On top of a toy robot's head a dark panel fills an opening and carries a small dome, on which EN 71-1 puts a press of 110 N for 10 s. From the head's centre, the head is an ellipsoid with half axes of 55 (x), 42.7 and 42.7 mm and a wall of 1.9, split at y = 0 so that it closes round the panel; a brow round the opening raises its skin by 0.5; the opening is 40 wide and 59 from front to back, with ledges inside at z = 24.8 beyond y = ±29.3, and shelves at z = 34.35 beyond x = ±20.6. The dome comes from below: its body is 27 across, and its flange, 30.6 across, stops at z = 38.4; 100,000 panels are needed a year.

The press decides the supports. A flange under the head's wall stops the panel from lifting out, but doesn't hold it up. On the two end ledges alone, the panel would span 59 mm with the load in the middle. So two feet, 4 x 7 mm at x = ±21, reach down to the shelves with 0.1 of play. About 2.4 x 7 mm of each rests there; if the two took all 110 N, they would see 3.3 MPa.

The panel is 1.6 thick and stands 1.5 proud of the head's ellipsoid, so 1 above the brow, with 0.15 of play round it. Its flange is 1.2 thick and reaches 1.4 beyond the opening. Under the dome's hole a ring comes down to z = 38.4. It gives the dome's flange a flat seat and makes the bore nearly 4 mm tall, enough for a cemented joint.

Black ABS, injection moulded, needs no paint. Radii at the rim and at the roots of flange and ring keep stress out of the corners.

The model, in build123d:

```python
"""Crown panel."""

import math
from functools import cache
from build123d import *

WALL = 1.9
DRAFT = math.tan(math.radians(0.7))
FLOOR_R, CORNER_R = 0.8, 0.7  # inside radii, half of a wall: round a pocket's floor, and where other walls meet
ROOT_R, SMALL_R = 0.5, 0.3  # at the roots of ribs and bosses; at those of thin shelves and flanges, and on a rib's edges
PLAY = 0.15  # round a piece that sits in a window
FLANGE, FLANGE_T = 1.4, 1.2  # behind a window: width, thickness
CAP_T, CAP_RIM = 1.6, 1.3  # of what stands through a window: thickness of its face and of its rim
PLATE_FACE = WALL + 0.05 + FLANGE_T
HEAD_A = 55
HEAD_R = 42.7
PROUD = 1.5  # the panel above the head's ellipsoid
CROWN_LEDGE = 24.8
CROWN_FOOT_X, CROWN_FOOT_Z = 21, 34.4  # two feet beside the dome stand on shelves
CROWN = [(0, -29.5), (7.5, -28), (12, -22), (17, -11), (20, 0)]
DOME_R = 13.5
DOME_SEAT = 38.4


def outline(points, radius=0):
    face = Face(Wire.make_polygon(points))
    return face.fillet_2d(radius, face.vertices()) if radius else face


def both_sides(points):
    """The right half of an outline, and its mirror image."""
    return [*points, *((-x, y) for x, y in points[::-1] if x)]


def all_round(points):
    """A quarter of an outline, from the y axis to the x axis, and its three mirror images."""
    return both_sides([*points, *((x, -y) for x, y in points[-2::-1])])


def curve(points, grow=0):
    """A smooth closed outline through points that run counterclockwise, grown on all sides."""
    line = Edge.make_spline(points, periodic=True)
    spots = [line.position_at(k / 32) + line.tangent_at(k / 32).cross(Vector(0, 0, 1)) * grow for k in range(32)]
    return Face(Wire([Edge.make_spline(spots, periodic=True)]))


def tapered(shape, grow, at, z0, z1, draft=2 * DRAFT):
    """The outline shape(grow) at z0 on the plane, narrowing by its draft toward z1."""
    ends = [(z0, grow), (z1, grow - draft * abs(z1 - z0))]
    return at * Solid.make_loft([Pos(0, 0, z) * shape(more).outer_wire() for z, more in ends], ruled=True)


def turned(profile, at=Plane.XY):
    """A profile of (radius, height) points, revolved about the plane's normal."""
    return at * Solid.revolve(Plane.XZ * outline(profile), 360, Axis.Z)


def pin(at, radius, z0, z1, draft=DRAFT):
    """A round boss or hole along the plane's normal: radius at z0, growing by its draft toward z1."""
    return turned([(0, z0), (radius, z0), (radius + draft * abs(z1 - z0), z1), (0, z1)], at)


def rib(at, length, width, z0, z1, draft=DRAFT, radius=0):
    """A rectangle on the plane, length by width at z0, growing by its draft toward z1."""
    ends = [(z0, 0), (z1, draft * abs(z1 - z0))]
    faces = [Pos(0, 0, z) * outline(both_sides([(length / 2 + more, -width / 2 - more), (length / 2 + more, width / 2 + more)]), radius and radius + more) for z, more in ends]
    return at * Solid.make_loft([face.outer_wire() for face in faces], ruled=True)


def round_meeting(result, bodies, radius, side):
    """Rounds the edges along which the bodies meet. side: the way from the parting into a half shell; the radius ends at the parting."""
    return result.fillet(radius, [edge for edge in new_edges(*bodies, combined=result) if not side or (edge @ 0.5).dot(Vector(side)) > 0])


def blended(skin, boss, radius=CORNER_R, side=None):
    """A body and what stands on it, with a radius where they meet."""
    return round_meeting(skin.fuse(boss), [skin, boss], radius, side)


def rounded_plug(skin, prism):
    """A window plug whose rim has a radius inside, and one at the root of its flange."""
    plug = blended(skin(-PROUD) & prism(-PLAY), skin(WALL + 0.05) & prism(FLANGE), SMALL_R)
    hollow, rim = skin(CAP_T - PROUD), prism(-PLAY - CAP_RIM)
    return plug - round_meeting(hollow & rim, [hollow, rim], FLOOR_R, None) - skin(PLATE_FACE)


@cache
def head_skin(wall=0, seam=0):
    """The head's ellipsoid, wall inside its skin. seam: 0 for the front half, 180 for the rear, -90 for the crown."""
    arc = Edge.make_ellipse(HEAD_A - wall, HEAD_R - wall, start_angle=0, end_angle=180)
    return Rot(seam, 0, 0) * Solid.revolve(Face(Wire([arc, Edge.make_line(arc @ 1, arc @ 0)])), 360, Axis.X)


def crown_window(grow=0):
    return tapered(lambda more: curve(all_round(CROWN), more), grow + 0.28, Plane.XY, CROWN_LEDGE + 0.1, 60)


seat = pin(Plane.XY, DOME_R + 2, DOME_SEAT, 50, 0) & head_skin(-0.5, -90)
feet = [rib(Plane((end * CROWN_FOOT_X, 0, 0)), 4, 7, CROWN_FOOT_Z + 0.05, 40) & head_skin(WALL + 0.2, -90) for end in (1, -1)]
with BuildPart() as panel:
    add(rounded_plug(lambda wall: head_skin(wall, -90), crown_window))
    add(seat)
    fillet(panel.edges(Select.NEW), ROOT_R)
    add(feet)
    add(pin(Plane.XY, DOME_R + 0.05, DOME_SEAT - 3, 50), mode=Mode.SUBTRACT)

result = panel.part
```
